A tool post turns about an upright axis at the end of a 110 mm square forearm. Design the bearing housing, welded through 85 mm holes in the forearm's top and bottom walls. Heights are from the forearm's centre line. It holds two taper roller bearings, 40 x 68 x 19 mm, fitted from the two ends, and outside each a lip seal, 68 mm across and 10 thick. The post's collar has its shoulder at -173, and a 63 mm neck rises from it to -90, inside the housing. A friction puck must press on that neck, below the seal and free of grease, from an M20 x 1.5 screw at -102. The post brings 0.45 kN m of bending and 1.5 kN of weight. Dusty hall, 40 a year.

Three things share one bore: bearings, seals and a dry brake. A turned sleeve of S355 hollow bar, 84.7 mm outside, slides into the forearm's holes and is welded at both walls. It rises 3 mm above the tube, to 58, as a land for the weld.

Inner shoulders at -56 and 26 back the two cups, so the bearings sit about 101 mm apart and take 0.45 kN m as 4.5 kN each. Between them the bore narrows to 61 mm. Outside each bearing 13 mm remain for the seal.

Below the lower seal, at -88, the bore opens to 69 mm and runs down to -170. This skirt clears the neck by 3 mm all round, ends 3 mm above the collar, and shields the puck from dust. The radial M20 thread goes through its 7.9 mm wall.

Welding distorts the sleeve, so the cups' seats are finish-bored afterwards, in one line and tight on the cups.

The model, in FreeCAD:

```python
"""Post housing."""

import FreeCAD as App
import Part
from FreeCAD import Vector

CUP_FIT = 0.04
WELD_GAP = 0.3  # a piece that is welded into a hole
LEAD_IN, MOUTH = 1, 0.5  # chamfers at the upper seat and the sleeve's outer edges; at the skirt's mouth
BEARING_OD, BEARING_WIDE = 68, 19
FOREARM_W = 110
WELD_LAND = 3
POST_HOLE = 85
POST_OD, POST_BORE = POST_HOLE - WELD_GAP, 61
POST_LOW, POST_HIGH, DRAG_Z = -170, FOREARM_W / 2 + WELD_LAND, -102  # heights from the forearm's centre line
SEAL_ROOM = 13
SKIRT, SEAL_ABOVE = 1, 14  # the housing's dry lower end, where the puck runs: over the cup's seat; from the puck to the seal
DRAG_THREAD = (20, 1.5)


def corners(profile):
    """The profile as (radius, height), with its chamfers."""
    points, out = [Vector(p[0] / 2, 0, p[1]) for p in profile], []
    for k, p in enumerate(profile):
        here, size = points[k], p[2] if len(p) > 2 else 0
        ends = (points[k - 1], points[(k + 1) % len(points)])
        out += [here + (end - here).normalize() * size for end in ends] if size else [here]
    return out


def seal_face():
    """Height of a swivel's lower seal; below it the housing is dry."""
    return DRAG_Z + SEAL_ABOVE


def cup_seats():
    """Heights of the two shoulders in a swivel's housing."""
    return seal_face() + SEAL_ROOM + BEARING_WIDE, POST_HIGH - SEAL_ROOM - BEARING_WIDE


def housing_profile():
    (low, high), od, skirt, mouth = cup_seats(), BEARING_OD - CUP_FIT, BEARING_OD + SKIRT, seal_face()
    return [(skirt, POST_LOW, MOUTH), (POST_OD, POST_LOW, LEAD_IN), (POST_OD, POST_HIGH, LEAD_IN), (od, POST_HIGH, LEAD_IN),
            (od, high), (POST_BORE, high), (POST_BORE, low), (od, low),
            (od, mouth), (skirt, mouth - 2 * LEAD_IN)]


def half_section(profile):
    points = corners(profile)
    return Part.Face(Part.makePolygon(points + [points[0]]))


housing = half_section(housing_profile()).revolve(Vector(0, 0, 0), Vector(0, 0, 1), 360)
drag_hole = Part.makeCylinder(DRAG_THREAD[0] / 2, POST_OD, Vector(0, 0, DRAG_Z), Vector(1, 0, 0))
housing = housing.cut(drag_hole)

result = housing
Part.show(result)
```
